Behind a small opening in the robot's back sit the main switch and the charging socket. Design the cover for it. Staff open it by hand, without tools, and may lean on it with 100 N.

Datum: a point on the flat steel panel that carries switch and socket, midway across it. The panel is 100 mm wide and reaches at least 45 mm above and below the datum.
- The opening is a rounded square, 92.2 mm across, centred on the datum. Its upper edge has a fingernail nick 18 mm wide.
- The body's outer skin stands about 18 mm off the panel at the opening's lower edge and 15 at the upper. The cover must continue it.
- The switch is 14 mm to one side, 23 across and 5 high. The socket is 18 mm to the other side, 15 across and 6 high.

Indoor use. 4,000 a year.

With steel right behind the opening, magnets can hold the cover, and no hinge or latch shows. The hatch is moulded in PC-ABS with a 3 mm wall that follows the skin. At 91 mm across it leaves 0.6 mm all round.

Four 9 mm bosses stand at 30 mm each way from the centre, clear of switch and socket. They reach the steel panel and hold 6 × 3 mm magnets, glued into 6.1 mm seats so that they don't stay behind on the steel. A push on the hatch therefore goes through the bosses into the panel and not onto the switch or socket.

Behind each magnet the boss is cored out with a 5 mm hole, which avoids a thick lump that would sink the visible face. The lower two holes end 13.5 mm off the panel, which leaves 3.6 mm of plastic over them. Over the upper magnets the skin lies closer: the same depth would leave only 1.6 mm there, and so thin a spot can show on the face. The upper two holes therefore end 12 mm off the panel, which leaves the full 3 mm. The bosses are drafted by 1 degree along the pull, straight off the back of the robot.

The model, in build123d:

```python
"""Hatch."""

import math
from collections import namedtuple
from functools import cache
from build123d import *
from build123d.topology import SkipClean

X, Y, Z = Vector(1, 0, 0), Vector(0, 1, 0), Vector(0, 0, 1)
WALL = 3  # of all shells
HULL = [(-267, 20, 267, 20, 223, 3.3, 3.3), (-270, 95, 270, 95, 225, 3.3, 3.3), (-273, 170, 273, 170, 227, 3.3, 3.3),
        (-273, 250, 271, 250, 228, 3.3, 3.2),
        (-266, 340, 270, 340, 229.5, 3.25, 3.2), (-256, 450, 266, 450, 229.5, 3.2, 3.2), (-246, 560, 261, 560, 229.5, 3.2, 3.3),
        (-235, 670, 254, 670, 229.5, 3.2, 3.4),
        (-226, 760, 247, 760, 229.4, 3.2, 3.5), (-219, 820, 241, 820, 229.3, 3.2, 3.6), (-214, 856, 237, 858, 228.5, 3.2, 3.6),
        (-207, 885, 226, 898, 221, 3.25, 3.7),
        (-201, 905, 200, 950, 209, 3.5, 3.9), (-195, 920, 168, 1010, 201, 3.6, 4.1), (-190, 932, 141, 1058, 197, 3.6, 4.2),
        (-182, 947, 114, 1078, 192, 3.6, 4.2),
        (-168, 965, 82, 1082.5, 185, 3.6, 4.1)]
GLASS_TILT = 26
GLASS_W = 346
GLASS_L = 230
GLASS_N = (3.6, 4.1)
GLASS = Plane((0, -50, 1027), X, Z.rotate(Axis.X, GLASS_TILT))  # the screen's outer face
GLASS_RIM = 3
HATCH_Z = 383
HATCH_W = 91
DRAFT = 1


def blend(rows, t):
    """The smooth curve that a table of rows steers, at t from 0 to the last row's number."""
    k = min(int(t), len(rows) - 2)
    u = t - k
    rows = [[2 * a - b for a, b in zip(rows[0], rows[1])], *rows, [2 * a - b for a, b in zip(rows[-1], rows[-2])]]
    weights = ((1 - u) ** 3, 3 * u**3 - 6 * u * u + 4, -3 * u**3 + 3 * u * u + 3 * u + 1, u**3)
    return [sum(w * v for w, v in zip(weights, column)) / 6 for column in zip(*rows[k:k + 4])]


def steps(a, b, count):
    return [a + (b - a) * k / count for k in range(count + 1)]


def polar(r, degrees):
    return Vector(r * math.cos(math.radians(degrees)), r * math.sin(math.radians(degrees)))


def oval(front, rear, count=48):
    """Points round a unit square with crowned sides and corners of the given fullness, from the middle of its front."""
    ways = [polar(1, 360 * k / count - 90) for k in range(count)]
    return [w / (abs(w.X) ** n + abs(w.Y) ** n) ** (1 / n) for w in ways for n in [rear if w.Y > 0 else front]]


def loop(points):
    return Wire([Edge.make_spline(points, periodic=True, parameters=list(range(len(points) + 1)))])


def skin(grid, inset=0.0, roofed=False):
    """A smooth solid through rings of points, or the room that lies a wall's thickness inside it."""
    rings = []
    for k, ring in enumerate(grid):
        flat = (ring[len(ring) // 3] - ring[0]).cross(ring[2 * len(ring) // 3] - ring[0])
        ups = [b - a for a, b in zip(grid[k - 1], grid[k + 1])] if 0 < k < len(grid) - 1 else [flat] * len(ring)
        rings.append([p - (ring[(i + 1) % len(ring)] - ring[i - 1]).cross(up).normalized() * inset for i, (p, up) in enumerate(zip(ring, ups))])
    if roofed:
        rings[-1] = [p - Z * inset for p in grid[-1]]
    return Solid.make_loft([loop(r) for r in rings])


def block(x=(-400, 400), y=(-400, 400), z=(0, 1200), on=Plane.XY):
    (x0, x1), (y0, y1), (z0, z1) = sorted(x), sorted(y), sorted(z)
    return Solid.make_box(x1 - x0, y1 - y0, z1 - z0, Plane(on.from_local_coords((x0, y0, z0)), on.x_dir, on.z_dir))


def rod(at, way, d, length, draft=0.0):
    """A pin from a point along a direction; with draft it widens on its way."""
    on = Plane(Vector(at), z_dir=Vector(way))
    return Solid.make_cone(d / 2, d / 2 + length * math.tan(math.radians(draft)), length, on) if draft else Solid.make_cylinder(d / 2, length, on)


def one(shape):
    """The main solid that a cut leaves."""
    return max(shape.solids(), key=lambda s: s.volume) if len(shape.solids()) > 1 else shape.solids()[0]


@cache
def hull_rows():
    front, rear = (GLASS.from_local_coords((0, s * (GLASS_L / 2 + GLASS_RIM))) for s in (-1, 1))
    return [*HULL, (front.Y, front.Z, rear.Y, rear.Z, GLASS_W / 2 + GLASS_RIM, *GLASS_N)]


@cache
def hull_row(t):
    return blend(hull_rows(), t)


def hull_ring(t, count=48, inset=0.0):
    y0, z0, y1, z1, half, *n = hull_row(t)
    middle, along = Vector(0, y0 + y1, z0 + z1) / 2, Vector(0, y1 - y0, z1 - z0) / 2
    return [middle + X * (half - inset) * p.X + along * (1 - inset / along.length) * p.Y for p in oval(*n, count)]


@cache
def lower_hull(inset=0.0):
    return skin([hull_ring(t) for t in steps(0, 6.6, 11)], inset)


Form = namedtuple("Form", "frame outside room trim bosses dents holes pins", defaults=((), (), (), ()))


def pocket(form):
    """The wall's hidden side, with its edges and bosses."""
    with BuildPart() as hidden:
        add(form.trim)
        add(form.room, mode=Mode.SUBTRACT)
        if form.bosses:
            add(form.bosses)
        if form.holes:
            add(form.holes, mode=Mode.SUBTRACT)
    return hidden.part


def pierced(shape, form):
    """Cuts a field of small holes, whose faces stay apart from the large ones round it."""
    if not form.pins:
        return shape
    box = Compound(list(form.pins)).bounding_box()
    field = block(*[(low - 2, high + 2) for low, high in zip(box.min - Y * 5, box.max + Y * 5)])
    with SkipClean():
        faces = [*one(one(shape & field).cut(*form.pins)).faces(), *one(shape.cut(field)).faces()]
    return Solid(Shell([f for f in faces if f.geom_type != GeomType.PLANE or field.shell().distance_to(f.center()) > 1e-4]))


def hatch_zone(gap, y):
    rim = loop([Vector(p.X * (HATCH_W / 2 + gap), y, HATCH_Z + p.Y * (HATCH_W / 2 + gap)) for p in oval(3.6, 3.6, 32)])
    return Solid.extrude(Face(rim), Y * 60)


SERVICE_Y, MAGNET_X, MAGNET_D, MAGNET_H = 252, 30, 6, 3  # the steel face that the hatch's magnets hold on
MAGNET_SEAT, HATCH_FOOT = MAGNET_D + 0.1, HATCH_Z - HATCH_W / 2 + 0.1
MAGNETS = [(x, SERVICE_Y, HATCH_Z + z) for x in (-MAGNET_X, MAGNET_X) for z in (-MAGNET_X, MAGNET_X)]


@cache
def hatch_form():
    # The upper cores are shorter, because the skin lies closer there
    seats = [rod(Vector(p) - Y, Y, MAGNET_SEAT, MAGNET_H + 1) for p in MAGNETS]
    seats += [rod(p, Y, 5, 12 if p[2] > HATCH_Z else 13.5, -DRAFT) for p in MAGNETS]
    return Form(Plane((0, SERVICE_Y, HATCH_Z), -X, Y), lower_hull(), lower_hull(WALL), one(hatch_zone(0, 240).cut(block(z=(0, HATCH_FOOT)))),
                [rod(p, Y, 9, 30, DRAFT) for p in MAGNETS], holes=seats)


form = hatch_form()

hidden = pocket(form)
with BuildPart() as shell:
    add(form.outside)
    add(hidden, mode=Mode.INTERSECT)
    if form.dents:
        add(form.dents, mode=Mode.SUBTRACT)
with BuildPart() as piece:
    add(pierced(one(shell.part), form).moved(form.frame.location.inverse()), clean=False)

result = piece.part
```
